- The soft end of a prosthetic thumb, which presses keys, cards and pens against the index finger.
- Datum: the thumb's outer joint; x to the tip, y outward from the palm.
- It fits on a metal tang centred on the x axis, 4 mm thick in y and 9 mm wide, which leaves a flat metal shoulder at x = 6.5 mm and ends at x = 24 mm.
- The thumb behind it is about 13 mm thick and 23 mm wide.
- The end of the thumb should lie 27 to 33 mm from the joint, so that it meets the fingertips.
- Loads: 17 N in a grip, 40 N at rest from either side.
- Skin grease, dirt, daily rubbing. 100 a year.

Grip comes from rubber that yields round an object, so most of it belongs on the palm side. There it is 6.5 mm deep over the middle of the tang, against 2.6 mm on the back, where it only covers the metal.

I mould it in nitrile rubber, which stands skin grease. The body starts at the shoulder, widens to 20 mm across just beyond it to continue the thumb's line, and closes in a dome at x = 30 mm. That leaves 6 mm of rubber ahead of the tang, so its end isn't felt.

A core leaves a pocket of the tang's own size, 17.5 mm deep. Its walls offer 2 × (4 + 9) × 17.5 = 455 mm² for glue, and 40 N over that is 0.09 MPa. The rim is slightly narrower than the bulge beyond it; the rubber gives as it is pulled from the cavity, so the mould needs no split.

The model, in build123d:

```python
"""Thumb tip."""

import math
from bisect import bisect
from functools import cache
from itertools import accumulate
from build123d import *

TANG = (24, 4, 9)  # end, thickness, width
THUMB_TIP_ROWS = [(6.5, -7.4, 5, -9.7, 9.7, 0, 2.8, 2.8), (11, -8.7, 5, -10, 10, 0, 3, 3), (17, -8.5, 4.6, -9.8, 9.8, 0, 3, 3), (24, -4.6, 3.8, -9, 9, 0, 2.8, 2.8)]
THUMB_TIP_DOME, THUMB_TIP_LEAN = 6, 10


def block(xs, ys, zs, mode=Mode.ADD, at=Location()):
    """A box between limits."""
    with Locations(at * Pos(*(sum(span) / 2 for span in (xs, ys, zs)))):
        Box(*(abs(span[1] - span[0]) for span in (xs, ys, zs)), mode=mode)


def across(width):
    return -width / 2, width / 2


def section(x, y0, y1, z0, z1, mid, below, above, slimmer=0):
    """The outline across x, widest at the height mid. Fullness 2 is an ellipse, 6 nearly a rectangle; toward y0 it may be less."""
    y, half, edges, steps = (y0 + y1) / 2, (y1 - y0) / 2, [], 12
    for high, fullness in ((z1 - mid, above), (z0 - mid, below)):
        turns = [(k * math.pi / 400, 2 / (fullness - slimmer * (k > 200))) for k in range(401)]
        rise = [math.sin(t) ** power if 0 < k < 400 else 0 for k, (t, power) in enumerate(turns)]
        fine = [Vector(x, y + half * math.copysign(abs(math.cos(t)) ** power, math.cos(t)), mid + high * r) for (t, power), r in zip(turns, rise)]
        run = [0, *accumulate((b - a).length for a, b in zip(fine, fine[1:]))]
        spots = [(bisect(run, s := run[-1] * k / steps) - 1, s) for k in range(1, steps)]
        points = [fine[0], *(fine[i] + (fine[i + 1] - fine[i]) * ((s - run[i]) / (run[i + 1] - run[i])) for i, s in spots), fine[-1]]
        ways = [Vector(0, 0, math.copysign(run[-1] / steps, way * high)) for way in (1, -1)]
        edges.append(Edge.make_spline(points, ways, parameters=list(range(steps + 1)), scale=False))
    return Wire(edges)


def even(rows, count):
    """Rows at even steps, on curves that pass through the given ones without overshooting."""
    steps = [math.hypot(b[0] - a[0], max(abs(v - u) for u, v in zip(a[1:5], b[1:5]))) for a, b in zip(rows, rows[1:])]
    rates = [[(v - u) / h for u, v in zip(a, b)] for a, b, h in zip(rows, rows[1:], steps)]
    slopes = [rates[0], *([2 * p * q / (p + q) if p * q > 0 else 0 for p, q in zip(a, b)] for a, b in zip(rates, rates[1:])), rates[-1]]
    out = []
    for i in range(count):
        s, k = i * sum(steps) / (count - 1), 0
        while k < len(steps) - 1 and s > steps[k]:
            s, k = s - steps[k], k + 1
        t, h = s / steps[k], steps[k]
        out.append([(1 + 2 * t) * (1 - t) ** 2 * a + t * (1 - t) ** 2 * h * p + t * t * (3 - 2 * t) * b + t * t * (t - 1) * h * q
                    for a, b, p, q in zip(rows[k], rows[k + 1], slopes[k], slopes[k + 1])])
    return out


def dome(row, depth, lean=0):
    """Rows that close a body beyond a row, leaning toward y by an angle."""
    x, y0, y1, z0, z1, mid, *fullness = row
    rows = []
    for angle in (20, 40, 55, 70, 82):
        out, size = depth * math.sin(math.radians(angle)), math.cos(math.radians(angle))
        y, half = (y0 + y1) / 2 + out * math.tan(math.radians(lean)), size * (y1 - y0) / 2
        rows.append((x + out, y - half, y + half, mid + (z0 - mid) * size, mid + (z1 - mid) * size, mid, *fullness))
    return sorted(rows)


def body(rows, count=20, at=Location()):
    return Solid.make_loft([at * section(*row) for row in even(rows, count)])


@cache
def thumb_tip_body():
    return body(THUMB_TIP_ROWS + dome(THUMB_TIP_ROWS[-1], THUMB_TIP_DOME, THUMB_TIP_LEAN))


with BuildPart() as tip:
    add(thumb_tip_body())
    block((0, TANG[0]), across(TANG[1]), across(TANG[2]), Mode.SUBTRACT)

result = tip.part
```
